Please design the socket at the lower end of each nozzle shaft. The machine changes nozzles by itself, so they push in and pull off, and vacuum passes through. Ten per machine makes 1,500 a year.

Heights are from the top of the nozzle's 10 mm flange, which seats against your part. The nozzle has a shank of 4.95 mm, 7.5 mm long, with an O-ring of 5.2 mm outside diameter at height 4.2. The shaft is 4 mm in diameter with an M4 thread from height 12.5 to 18.5; it has to be tightened and released by hand tools.

To pull a nozzle off, a 1.5 mm sheet with a slot 7.8 mm wide slides over the flange, between heights 0.4 and 1.9, while your part is still seated. A rotating sleeve ends at height 22.5. Spindles stand 14 mm apart. The axial load is 22 N at most.

The slotted sheet decides the outside. The lowest 3 mm is a nose of 7 mm diameter, which leaves 0.4 mm each side in the slot and just over 1 mm above the sheet. Above the nose a short cone widens to 8.5 mm for strength round the socket.

The socket is 5 mm in diameter and 9.5 mm deep. It squeezes the 5.2 mm O-ring, which both seals the vacuum and holds the nozzle, and a chamfer at the mouth leads the ring in. The M4 thread continues from the socket's end to the top, 9 mm in all, so air passes straight from shaft to nozzle. A bare thread leaks, and this one has no shoulder to be tightened against, so it is set in medium-strength thread locker, which seals it, keeps it from working loose and still yields to a spanner.

I turn it from 303 stainless and cut socket and thread in one chucking, because any error between them swings the nozzle tip as it rotates. Two flats, 7 mm across, take a spanner. The part ends at height 18.5, 4 mm below the sleeve.

CAD program (CadQuery, mm):

```python
"""Nozzle holder. z = 0 is at the nozzle's tip; the top of its flange, from which the brief counts heights, is at z = 9.5."""

import cadquery as cq

SIDES = (-1, 1)
HOLDER_NOSE = 7
HOLDER_FLATS = (21, 28)


def turned(profile):
    """A closed profile of (diameter, z), revolved about z."""
    return (
        cq.Workplane("XZ")
        .polyline([(d / 2, z) for d, z in profile])
        .close()
        .revolve(360, (0, 0), (0, 1))
    )


holder = turned([(5.8, 9.5), (HOLDER_NOSE, 9.5), (HOLDER_NOSE, 12.5), (8.5, 13.25), (8.5, 27.5), (7.5, 28),  # the slotted sheet closes round the nose
                 (4, 28), (4, 19), (5, 19), (5, 9.9)])  # M4 on the spline shaft

# spanner flats
flats = (
    cq.Workplane("XY", origin=(0, 0, HOLDER_FLATS[0]))
    .pushPoints([(s * HOLDER_NOSE * 3 / 4, 0) for s in SIDES])
    .rect(HOLDER_NOSE / 2, 2 * HOLDER_NOSE)
    .extrude(HOLDER_FLATS[1] - HOLDER_FLATS[0])
)

result = holder.cut(flats)
```
